In the hull of a tracked outdoor robot, two parallel rails hold the battery tray and the motor drivers' plate 15 mm above a flat 1.9 mm steel floor, which must not be pierced. Measured back from the first screw, the plate (4.8 mm thick) has M5 screws at 0 and 130 mm, and the tray with its strap (3.8 mm together) at 194 and 406 mm; all are M5 × 10, on one line, and can only be reached from above. Each rail carries half of an 8.5 kg battery and 0.9 kg of drivers over rough ground, a gearbox ends 40 mm ahead of the first screw, a resistor begins 510 mm behind it, and 200 rails are needed a year.

The screws need threads that nobody has to hold from below, and room for their tips. A channel that opens downward gives both. It is 30 mm wide and 15 mm high, laser cut and folded from 1.52 mm DC01, which welds readily to the steel floor.

Four 6.4 mm holes take M5 clinch nuts. The longest screw end reaches 6.2 mm below the top face, so about 9 mm stay free above the floor. Between the bends the web is flat for 21 mm, enough for the nuts to seat.

The legs stand on the floor along their whole length, so the battery's weight goes straight down and the thin web hardly bends. At 440 mm the rail runs 15 mm past the first screw and 19 mm past the last, clear of gearbox and resistor. Both rails are the same part.

The model, in CadQuery:

```python
"""Floor rail. Its front end is at x = 0, 15 mm ahead of the first screw, and its top face at z = 0.

The x values in the constants count from the drive sprocket's axis, 100 mm ahead of that screw."""

import cadquery as cq

RAIL_T = 1.52
BEND_R = 3
CLINCH = {5: (6.4, 8.7, 2), 6: (8.7, 11, 4)}  # shank, body, height
RAIL_W = 30
RAIL_H = 15
RAIL_X0 = 85
RAIL_X1 = 525
DRIVER_PLATE_SCREWS = (100, 230)
BATTERY_X = 400
STRAP_SCREW = 106
RAIL_NUTS = (*DRIVER_PLATE_SCREWS, BATTERY_X - STRAP_SCREW, BATTERY_X + STRAP_SCREW)


def rail_block(width, height, radius):
    """A bar as long as the rail, standing on the rail's lower edge, with its top edges rounded."""
    return (
        cq.Workplane("XY", origin=(0, 0, -RAIL_H))
        .box(RAIL_X1 - RAIL_X0, width, height, centered=(False, True, False))
        .edges("|X and >Z")
        .fillet(radius)
    )


result = (
    rail_block(RAIL_W, RAIL_H, BEND_R + RAIL_T)
    .cut(rail_block(RAIL_W - 2 * RAIL_T, RAIL_H - RAIL_T, BEND_R))
    .faces(">Z")
    .workplane(origin=(0, 0, 0))
    .pushPoints([(x - RAIL_X0, 0) for x in RAIL_NUTS])
    .hole(CLINCH[5][0])
)
```
